An outdoor robot finds its way with a lidar, which must sit above the moulded top cover yet stand on the metal bridge below it. A technician must be able to lift out the lidar and this part together, from above, with the cover in place.

Datum: the bridge's top, on the lidar's axis.
- Lidar: 103 mm across, 0.83 kg, base 52 mm up. It has a central 1/4-20 thread 9 mm deep, two 4.2 mm dowel holes 88.9 mm apart across the robot, and a lead that leaves 30 mm behind the axis.
- Bridge: four M4 nuts on a 114 mm circle at 45°, and a cable hole 30 mm behind the axis.
- The cover's hole is about 126 mm across. Its skin lies roughly 38 mm up at the front and 56 mm at the back.
- The lead needs room for a spare loop.
- The heading must return after service. 400 a year.

Everything is round and concentric, so at 400 a year I turn it from 6061 bar: a hollow cup, upside down, 124 mm across to pass the cover's hole.

Its screws must be reached from above, beside the lidar. Four 11 mm notches are milled down the outside to seats 34 mm up, and long M4 screws go on from there to the bridge. The bore is 104 mm at the foot, which centres the screws in a 10 mm wall. Higher up it narrows to 94 mm, so that 4.5 mm of wall remains behind each notch.

The top is 6 mm thick. A half-inch lidar screw then reaches 6.7 mm into the 9 mm thread. Two pressed dowels clock the lidar on the riser. By its screws alone the riser could turn by about 0.25° each way, and as the four are equal it could even go back a quarter turn out. So two more dowels, 4 x 10 mm, are pressed 7 mm into its foot on the 114 mm circle, one at the robot's left and one behind, and stand 3 mm out. Of the bridge's designer I ask a 4.05 mm hole for the left one, and for the other a slot as wide and 5 mm long, along the line between them, both free of paint. With these the riser fits only one way. The dowels stand 81 mm apart with 0.025 mm of play each way, so it turns by no more than 0.05 / 81, about 0.04° each way, and the heading returns after service as long as the lidar stays on the riser. On its own dowels, in 4.2 mm holes, the lidar can turn by 0.2 / 88.9, about 0.13° each way, so once it has been off the riser the heading must be checked. Both openings go through the bridge, so the dowels are greased at each fitting to keep water out. A 14 mm hole passes the lead, and the hollow holds its loop.

Above 36 mm the outside slopes in to 106 mm, close to the lidar's own width.

The part in build123d (millimetres):

```python
"""Lidar riser."""

import math
from build123d import *

PIN_PRESS = 0.02
SHEET = 3
BAY_TOP = 438
BRIDGE_Z = BAY_TOP + SHEET
LIDAR_Z = 493
LIDAR_DOWELS = 88.9  # 3.5 inch, as in the lidar's base
RISER_D, RISER_TOP_D, RISER_BORE, RISER_MOUTH, LIDAR_CABLE_Y = 124, 106, 94, 104, 30
RISER_PCD, RISER_SEAT, RISER_NOTCH = 114, 34, 11  # its screws go in from above, so that it lifts out of the top cover with the lidar
CLEAR = {3: 3.4, 4: 4.5, 5: 5.5, 6: 6.6, 8: 9}
BASE = (Align.CENTER, Align.CENTER, Align.MIN)
Z = Vector(0, 0, 1)


def circle_of(d, count, z=0, start=0):
    return [(d / 2 * math.cos(a), d / 2 * math.sin(a), z) for a in (math.radians(start + 360 * k / count) for k in range(count))]


def drill(points, way, d, depth):
    with Locations(*[Plane(point, z_dir=way) for point in points]):
        Cylinder(d / 2, depth, align=BASE, mode=Mode.SUBTRACT)


def outline(points, plane=Plane.XY, radius=0):
    with BuildSketch(plane) as sketch:
        add(Face(Wire.make_polygon(points)))
        if radius:
            fillet(sketch.vertices(), radius)
    return sketch.sketch


def turned(profile):
    """The half section of a round piece, from (radius, z) points."""
    return outline(profile, Plane.XZ)


height = LIDAR_Z - BRIDGE_Z
section = turned([(0, height), (RISER_TOP_D / 2, height), (RISER_D / 2, height - 16), (RISER_D / 2, 0), (RISER_MOUTH / 2, 0), (RISER_MOUTH / 2, RISER_SEAT - 8), (RISER_BORE / 2, RISER_SEAT - 3),
                  (RISER_BORE / 2, height - 6), (0, height - 6)])
with BuildPart() as riser:
    revolve(section, Axis.Z)
    drill([(0, 0, height)], -Z, CLEAR[6], 6)
    drill([(0, LIDAR_CABLE_Y, height)], -Z, 14, 6)
    drill(circle_of(LIDAR_DOWELS, 2, height), -Z, 4 - PIN_PRESS, 6)
    drill(circle_of(RISER_PCD, 4, start=45), Z, CLEAR[4], RISER_SEAT)
    drill(circle_of(RISER_PCD, 4, RISER_SEAT, 45), Z, RISER_NOTCH, height)
    drill(circle_of(RISER_PCD, 4)[:2], Z, 4 - PIN_PRESS, 9)  # dowels at the left and behind let it stand on the bridge only one way

result = riser.part
```
